- Cross wall in a delivery robot's upper frame. It keeps two side plates square and carries the electronics.
- Datum: floor midway between the wheels, x forward, y left, z up. Rear face at x 80 mm.
- Side plates: inner faces at y ±132, with M4 screws from outside at x 68, z 275, 390 and 500.
- Main board, on the rear: 240 × 130 × 1.6, centred at z 327, its near face at x 74. M3 at y 0 and ±114, z 268 and 386.
- Computer, on the rear: 0.65 kg, M4 at y ±73, z 425 and 485.
- Room in height: z 242 to 523.
- Dry, with the jolts of lift sills.
- Needed: 2,000 a year.

A flat sheet with two folds does both jobs: the web carries the electronics and the flanges tie the side plates. I cut it from 2 mm 5052-H32, which bends at an inner radius of 2 mm without cracking.

The web runs from z 255 to 518. Its flanges fold backward and reach x 59, so the screws at x 68 pass through flat metal clear of the bend. Three screws a side, spread over 225 mm, resist racking. The flanges leave 260 mm between them for the 240 mm board.

Sheet this thin holds too little thread, so M4 clinch nuts go into the flanges and behind the computer. The screws can then be driven from outside with nobody holding a nut. Six 8 mm clinch standoffs hold the board 6 mm off the web, clear of its soldered pins. Two windows of 70 × 80 behind the board save weight and let air to its back.

The part in OpenSCAD (millimetres):

```openscad
// Bulkhead.

$fn = 96;
eps = 0.01;

SHEET = 2;  // the upper frame's sheet
SIDE_Y = 134;  // its side plates' outer face
BULKHEAD_X = 80;
BOARD_Z = 327;
CLINCH_3 = 4.2;
CLINCH_4 = 5.4;

INNER_Y = SIDE_Y - SHEET;  // between the side plates
BULKHEAD_SCREWS = [for (z = [275, 390, 500]) [BULKHEAD_X - 12, z]];  // [x, z] on a side plate
BOARD_HOLES = [for (u = [-114, 0, 114], v = [-59, 59]) [u, v]];  // on the board
COMPUTER_Z = 455;
COMPUTER_SCREWS = [for (u = [-73, 73], v = [-30, 30]) [u, COMPUTER_Z + v]];

FLAT_Y = INNER_Y - 2 * SHEET;  // where a cross member's bends begin

z0 = 255;
z1 = 518;
root = BULKHEAD_X - SHEET;
flange = 19;
corner = 4;

module holes(d, places) {
    for (p = places) translate(p) circle(d = d);
}

// The inside of the bends' centre lines, seen from above
module core() {
    translate([0, -FLAT_Y]) square([root, 2 * FLAT_Y]);
}

// The bent sheet, seen from above
module section() {
    difference() {
        offset(r = 2 * SHEET) core();
        offset(r = SHEET) core();
    }
}

// The outline from the side, with the flanges' free corners rounded
module side_outline() {
    hull() {
        for (z = [z0 + corner, z1 - corner])
            translate([root - flange + corner, z]) circle(corner);
        translate([root, z0]) square([2 * SHEET + 1, z1 - z0]);
    }
}

// Holes and windows in the web, in y and z
module web_openings() {
    translate([0, BOARD_Z]) holes(CLINCH_3, BOARD_HOLES);
    holes(CLINCH_4, COMPUTER_SCREWS);
    for (y = [-47, 47])
        translate([y, BOARD_Z])
            offset(r = 12) square([70 - 2 * 12, 80 - 2 * 12], center = true);
}

module bulkhead() {
    difference() {
        intersection() {
            translate([0, 0, z0 - 1]) linear_extrude(z1 - z0 + 2) section();
            rotate([90, 0, 0])
                linear_extrude(2 * INNER_Y + 2, center = true) side_outline();
        }
        translate([BULKHEAD_X - eps, 0, 0])
            rotate([90, 0, 90])
                linear_extrude(SHEET + 2 * eps) web_openings();
        rotate([90, 0, 0])
            linear_extrude(2 * INNER_Y + 2, center = true)
                holes(CLINCH_4, BULKHEAD_SCREWS);
    }
}

bulkhead();
```
